A computer module in a robot's head gives off 5 W, and this part has to pass that heat to the air from a small fan that it also carries. The module is 55 x 40 mm, with M2.5 screws on 48 x 33 mm; take its centre and upper face as datum. Its processor, 15 x 15 mm, is in the middle and 2.2 mm high, under a soft heat pad 1 mm thick that should be squeezed by 20%. Spacers 3 mm high stand at the four screws. The fan measures 30 x 30 x 7 mm, blows down, and has holes on a 24 mm square for M2 x 10 screws; its centre must lie 5 mm from the module's, toward one end of the length, to clear a motor. The air leaves at the other end. The robot works in rooms up to 35 °C. Light weight matters, as does price at 10,000 a year.

An extruded heat sink would do, but it is heavier and needs sawing and drilling. With a fan so close, a sheet is enough, so I stamp 1 mm aluminium 5052, which conducts well and bends without cracking.

The plate covers the module, 55 x 40 mm. On its 3 mm spacers it leaves 0.8 mm over the processor, which squeezes the pad by the 20% asked.

A fan laid flat on a plate would choke. Four dimples, 2.4 mm high with 4 mm tops, hold it up and let the air escape on all sides. They are tapped M2, so no nuts are needed. The screw ends 3 mm below the fan, still 0.4 mm above the plate's underside, and cannot touch the module.

At the end where the air leaves, three fins 12 mm long are cut on three sides and turned up. They add surface in the stream without adding a part or any metal.

The model, in build123d:

```python
"""Heat spreader. Stands on the four spacers and presses the heat pad on the module's processor.
Drawn about the module's centre; z = 0 is the plate's underside, 3 above the module's upper face."""

import math
from build123d import *

DOWN = (0, 0, -1)
CUT = Mode.SUBTRACT
ON_FLOOR = (Align.CENTER, Align.CENTER, Align.MIN)
PIN_DRAFT = 0.6
MODULE_SIZE = (55.0, 40.0, 1.2)
MODULE_HOLES = (48.0, 33.0)
SINK_T = 1.0
SINK_HOLE = 2.8
SINK_CORNER = 3.0
FIN_X, FIN_LENGTH, FIN_H, FIN_PITCH, FINS = -19.5, 12.0, 4.0, 7.0, 3  # lanced and turned up where the air leaves
FAN_HOLES = 24.0
FAN_SHIFT = 5.0
DIMPLE_H = 2.4
FAN_DIMPLE = 4.0


def slope(degrees):
    return math.tan(math.radians(degrees))


def peg(at, way, d, length, draft=PIN_DRAFT):
    """A boss or core pin, d across at its start, that widens along way."""
    plane = Plane(origin=at, z_dir=way)
    return Solid.make_cone(d / 2, d / 2 + length * slope(draft), length, plane) if draft else Solid.make_cylinder(d / 2, length, plane)


def lifted(spot, z):
    return Vector(*tuple(spot)[:2], z)


FAN_SCREWS = [(FAN_SHIFT + a * FAN_HOLES / 2, b * FAN_HOLES / 2) for a in (-1, 1) for b in (-1, 1)]
FIN_SPOTS = [(FIN_X, FIN_PITCH * (k - (FINS - 1) / 2) + FIN_H / 2) for k in range(FINS)]  # the middles of the slots that the fins leave


def dimple(at, top, floor):
    """A cone of 45 degrees that rises from the height floor to a flat of top across."""
    return peg(lifted(at, floor + DIMPLE_H), DOWN, top, DIMPLE_H, 45)


with BuildPart() as sink:
    with BuildSketch():
        RectangleRounded(*MODULE_SIZE[:2], SINK_CORNER)
        with GridLocations(*MODULE_HOLES, 2, 2):
            Circle(SINK_HOLE / 2, mode=CUT)
        with Locations(*FIN_SPOTS):
            Rectangle(FIN_LENGTH, FIN_H, mode=CUT)
    extrude(amount=SINK_T)
    with Locations(*[(x, y - FIN_H / 2, SINK_T / 2) for x, y in FIN_SPOTS]):
        Box(FIN_LENGTH, SINK_T, FIN_H, align=ON_FLOOR)
    add([dimple(p, FAN_DIMPLE, SINK_T) for p in FAN_SCREWS])
    add([dimple(p, FAN_DIMPLE, 0) for p in FAN_SCREWS], mode=CUT)
    with Locations(*FAN_SCREWS):
        Hole(1)  # M2

result = sink.part
```
